The low-voltage door of an outdoor transformer cabinet is bolted at its foot by a rod that the handle drives. Design that rod.

Heights are below the handle's axis; depths are from the latch cam's inner face, against which the rod lies.

- Drive: a 7.9 mm pin on the cam, 28 mm below the axis when locked. A quarter turn brings it level with the axis and 28 mm to the side.
- Guide: a fixed 7.9 mm pin on the door, 710 mm below. Its shoulder is level with the cam's inner face. A clip on each of the two pins, 8.3 mm inward of that face, keeps the rod on.
- Keeper: a 2 mm steel sheet, its top 750 mm below. Its slot is 34 mm wide and runs from 0.3 mm on the door's side to 10.7 mm inward.

The door's seals hold it 6 mm short of shut, and the rod must draw it in. Unlocked, the rod must clear the keeper. Allow for someone who pulls at the door with 500 N, all of it on this rod. It works damp and unoiled. One per transformer, 300 a year.

A straight flat bar does this, laser-cut from 8 mm stainless 304 and ground to a ramp at the tip.

It reaches 740 mm from its drive hole, so that it ends 18 mm below the keeper's top when locked. The 28 mm throw then lifts it 10 mm clear. The ramp is 15 mm long and rises 6 mm on the door's side, which takes up the whole squeeze of the seals. The keeper's sheet ends up just past the ramp, on the full thickness.

The bar is 22 mm wide. Its guide slot is 8.3 mm wide, with 34 mm between end centres: the 28 mm throw and 2 to 3 mm spare at each end. As the cam also carries the top sideways, the rod tilts about the guide.

The weakest section is beside that slot, where 13.7 mm of width is left. The keeper pushes about 41 mm from the guide: 500 × 41 / (13.7 × 8² / 6) = 140 MPa. A 5 mm bar would see about 360 MPa and bend.

The model, in OpenSCAD:

```openscad
// Lower latch rod. The origin is the drive hole's centre, on the face that lies against the cam; x points down to the tip, and z inward from the door.
// DOOR_Z0, TRACK_Z0, LOCK_Z and ROD_GUIDE_Z are heights above the cabinet's foot, not below the handle's axis.

$fn = 96;

DOOR_Z0 = 190;
DOOR_LAP = 20;
TRACK_Z0 = DOOR_Z0 + DOOR_LAP;
PIN_D = 8;
LOCK_Z = 960;
CAM_THROW = 28;
ROD_W = 22;
ROD_T = 8;
ROD_BITE = 18;
ROD_OVERHANG = 40;
ROD_GUIDE_Z = TRACK_Z0 + ROD_OVERHANG;
RAMP_W = 30;
ROD_RAMP = [15, 6];

eps = 0.01;

// A slot along x, from one end's centre to the other's.
module slot(x0, x1, width) {
    hull()
        for (x = [x0, x1])
            translate([x, 0]) circle(d = width);
}

// The wedge that is ground off a latch's tip, at the origin, so that it draws the door onto its seals.
module latch_ramp(run, rise) {
    rotate([90, 0, 0])
        linear_extrude(RAMP_W, center = true)
            polygon([
                [-run - eps * run / rise, -eps],
                [eps, -eps],
                [eps, rise + eps * rise / run]
            ]);
}

to_guide = LOCK_Z - ROD_GUIDE_Z;
to_track = LOCK_Z - TRACK_Z0;

tip = to_track - CAM_THROW + ROD_BITE;
guide_x = to_guide - CAM_THROW / 2;
guide_l = CAM_THROW + 6;

difference() {
    linear_extrude(ROD_T)
        difference() {
            slot(0, tip - ROD_W / 2, ROD_W);
            circle(PIN_D / 2 + 0.1);
            slot(guide_x - guide_l / 2, guide_x + guide_l / 2, PIN_D + 0.3);
        }
    translate([tip, 0, 0]) latch_ramp(ROD_RAMP[0], ROD_RAMP[1]);
}
```
